- Job: the see-through face of a toy robot, in front of its lit eyes.
- Datum: head centre x = 0, head seam y = 0 with the face toward −y, z from the floor.
- The helmet is a rounded shell 1.5 thick; at z = 158 its curve has a half width of 51.5, cut flat at 50.3 for the ears, and a depth of 38.
- Its opening is a smooth curve through (±x, z) (0, 139.5), (31, 141.8), (43.2, 158.5), (38.5, 176), (17, 185.7), (9.6, 179.6), (0, 176.2). It is 0.5 larger all round at y = 1 and narrows by 1° toward the front, so that its edge in the face lies within 0.15 of the curve. A bead round it stands 0.5 above the shell.
- A dark mask lies behind, its front 2.9 inside the helmet's outer surface. It is fitted after this piece and reaches 1.8 past the opening's edge.
- The face hits the floor first in many falls, from up to 1 m.
- A child mustn't be able to pull it out.
- 200,000 a year.

The mask goes in after the visor, so it can hold the visor without screws or glue that would show through. I give the pane a flange that lies behind the helmet's wall. Between wall and mask there are 1.4 mm; the flange is 1.2 thick and reaches about 2 mm past the pane's edge. Pulled from outside, it bears on the helmet all round.

Clear polycarbonate, moulded against polished steel, takes the falls. The pane follows the head's curve and is 1.1 mm thick, with a thicker border about 1.5 mm wide that joins it to the flange. Over the rest, 2 mm of air separate it from the mask, so the two don't rub or show wet-looking patches.

Its surface stands 0.2 mm above the helmet, and the bead 0.5. The bead shields the pane's edge from scratches; the middle bulges further and takes them itself when the toy lies on its face. The gap to the opening is 0.15 mm.

The model, in FreeCAD:

```python
"""Visor."""

import math
import FreeCAD as App
import Part
from FreeCAD import Vector

WALL = 1.5
DRAFT = 1
GAP = 0.15  # between mouldings that lie in each other
HEAD = [(131, 34, 24, 2.6), (132.5, 38, 27.5, 2.6), (136, 42.5, 31, 2.6), (141, 47, 34, 2.6), (148, 50, 36.5, 2.6), (158, 51.5, 38, 2.6), (168, 51, 37.5, 2.5), (176, 48.5, 35, 2.5),
        (183, 44.5, 31.5, 2.4), (189, 38.5, 26.5, 2.3), (193.5, 31, 21, 2.2), (196.5, 23, 15.5, 2.1)]
VISOR = [(0, 139.5), (18, 140.1), (31, 141.8), (38, 144.6), (42, 150), (43.2, 158.5), (42.2, 168), (38.5, 176), (32, 181.5), (24, 184.7), (17, 185.7), (13.2, 184.2), (9.6, 179.6), (6, 176.7), (0, 176.2)]
FLANGE = 1.8
MASK_AT = 2.9
VISOR_BACK = -17.8


def tan(degrees):
    return math.tan(math.radians(degrees))


def at(frame, along, across):
    """The point (x, z) in a frame (x, z, angle)."""
    x, z, angle = frame
    c, s = math.cos(math.radians(angle)), math.sin(math.radians(angle))
    return x + along * c - across * s, z + along * s + across * c


def xz(point, y=0):
    return Vector(point[0], y, point[1])


def upright(rows):
    return (0, 0, 90), [(z, -half, half, depth, n) for z, half, depth, n in rows]


def lengths(points):
    """The distance run at each point of a polyline."""
    run = [0.0]
    for a, b in zip(points, points[1:]):
        run.append(run[-1] + (b - a).Length)
    return run


def clamped_spline(points, start, end):
    """The cubic spline through points at parameters 0, 1, 2..., with the given derivatives at its ends."""
    last = len(points) - 1
    factors, terms = [0.0], [start]
    for i in range(1, last):
        factor = 1 / (4 - factors[-1])
        terms.append(((points[i + 1] - points[i - 1]) * 3 - terms[-1]) * factor)
        factors.append(factor)
    slopes = [start] * last + [end]
    for i in range(last - 1, 0, -1):
        slopes[i] = terms[i] - slopes[i + 1] * factors[i]
    poles = [points[0], points[0] + start * (1 / 3)]
    for i in range(1, last):
        poles.append(points[i] * 2 - points[i + 1] + (slopes[i] * 2 + slopes[i + 1]) * (1 / 3))
    poles += [points[-1] - end * (1 / 3), points[-1]]
    curve = Part.BSplineCurve()
    curve.buildFromPolesMultsKnots(poles, [4] + [1] * (last - 1) + [4], [float(i) for i in range(last + 1)], False, 3)
    return curve


def cross_section(frame, row, tilt):
    """Half a superellipse across the frame. It starts 1 behind the parting and leans in, for draft."""
    along, low, high, depth, n = row
    mid, half, lean = (low + high) / 2, (high - low) / 2, depth * tan(1.5 * DRAFT)
    fine = []
    for k in range(401):
        c, rise = math.cos(k * math.pi / 400), math.sin(k * math.pi / 400) ** (2 / n) if 0 < k < 400 else 0
        y = 1 - (depth + 1) * rise
        fine.append(xz(at(frame, along - tilt * y, mid + (half - lean * rise) * math.copysign(abs(c) ** (2 / n), c)), y))
    run = lengths(fine)
    points = [fine[0]]
    for k in range(1, 12):
        s = run[-1] * k / 12
        i = sum(r <= s for r in run) - 1
        points.append(fine[i] + (fine[i + 1] - fine[i]) * ((s - run[i]) / (run[i + 1] - run[i])))
    points.append(fine[-1])
    start, end = [way.normalize() * (run[-1] / 12) for way in (fine[1] - fine[0], fine[-1] - fine[-2])]
    return Part.Wire([clamped_spline(points, start, end).toShape(), Part.LineSegment(fine[-1], fine[0]).toShape()])


def shrunk(rows, inset):
    """The rows of the surface that lies inset further in."""
    out = []
    for k, row in enumerate(rows):
        normals = []
        for i, sign in ((1, -1), (2, 1), (3, 1)):
            way = Vector()
            for a, b in zip(rows[max(k - 1, 0):k + 1], rows[max(k, 1):k + 2]):
                way = way + Vector(b[0] - a[0], sign * (b[i] - a[i]), 0).normalize()
            way.normalize()
            normals.append((-way.y, way.x, sign))
        shift = inset if k == 0 else -inset if k == len(rows) - 1 else -inset * sum(n[0] for n in normals) / 3
        out.append((row[0] + shift, *(row[i + 1] - sign * (inset + a * shift) / b for i, (a, b, sign) in enumerate(normals)), row[4]))
    return [out[0], *(r for r in out[1:-1] if out[0][0] + 0.3 < r[0] < out[-1][0] - 0.3), out[-1]]


def even(rows):
    """Rows at even steps, on curves that pass through the given ones and never overshoot them."""
    steps = [math.hypot(b[0] - a[0], max(abs(v - u) for u, v in zip(a[1:4], b[1:4]))) for a, b in zip(rows, rows[1:])]
    rates = [[(v - u) / h for u, v in zip(a, b)] for a, b, h in zip(rows, rows[1:], steps)]
    slopes = [rates[0], *([2 * p * q / (p + q) if p * q > 0 else 0 for p, q in zip(a, b)] for a, b in zip(rates, rates[1:])), rates[-1]]
    out, count = [], 2 * len(rows)
    for i in range(count):
        s, k = i * sum(steps) / (count - 1), 0
        while k < len(steps) - 1 and s > steps[k]:
            s, k = s - steps[k], k + 1
        t, h = s / steps[k], steps[k]
        out.append([(1 + 2 * t) * (1 - t) ** 2 * a + t * (1 - t) ** 2 * h * p + t * t * (3 - 2 * t) * b + t * t * (t - 1) * h * q for a, b, p, q in zip(rows[k], rows[k + 1], slopes[k], slopes[k + 1])])
    return out


def slab(y0, y1):
    return Part.makeBox(600, abs(y1 - y0), 600, Vector(-300, min(y0, y1), -200))


def sculpt(shape, inset=0):
    """The front half of a smooth body through its rows."""
    frame, rows = shape
    rows = even(shrunk(rows, inset))
    sections = [cross_section(frame, row, tan(DRAFT) * (1 - 2 * k / (len(rows) - 1))) for k, row in enumerate(rows)]
    loft = Part.makeLoft(sections, True, False, False, 8)
    return loft.cut(slab(0, 5))


def contour(points, y, grow):
    """A smooth closed line through points, moved out by grow."""
    ring = [Vector(x, z, 0) for x, z in points]
    sense = math.copysign(1, sum(a.cross(b).z for a, b in zip(ring, ring[1:] + ring[:1])))
    moved = []
    for a, b, c in zip(ring[-1:] + ring, ring, ring[1:] + ring[:1]):
        before, after = [(q - p).normalize().cross(Vector(0, 0, sense)) for p, q in ((a, b), (b, c))]
        p = b + (before + after) * (grow / (1 + before.dot(after)))
        moved.append(Vector(p.x, y, p.y))
    curve = Part.BSplineCurve()
    curve.interpolate(Points=moved, PeriodicFlag=True, Parameters=lengths(ring + ring[:1]))
    return Part.Wire([curve.toShape()])


def prism(points, y0, y1, draft=-DRAFT, grow=0):
    """An outline drawn along y from y0 to y1; it widens on the way by draft degrees."""
    return Part.makeLoft([contour(points, y0, grow), contour(points, y1, grow + abs(y1 - y0) * tan(draft))], True, True)


def mirrored(half):
    """A whole outline from its left half."""
    return half + [(-x, z) for x, z in half[::-1] if x]


def dome(inset=0):
    return sculpt(upright(HEAD), inset)


def visor_outline(grow):
    return prism(mirrored(VISOR), 1, -45, grow=grow + 0.5)


visor = dome(WALL + 0.1).common(visor_outline(FLANGE))
visor = visor.fuse(dome(-0.2).common(visor_outline(-GAP)))
visor = visor.cut(dome(MASK_AT - 0.08))
visor = visor.cut(dome(0.9).common(visor_outline(-1.7)))
visor = visor.cut(slab(VISOR_BACK, 1))

result = visor
Part.show(result)
```
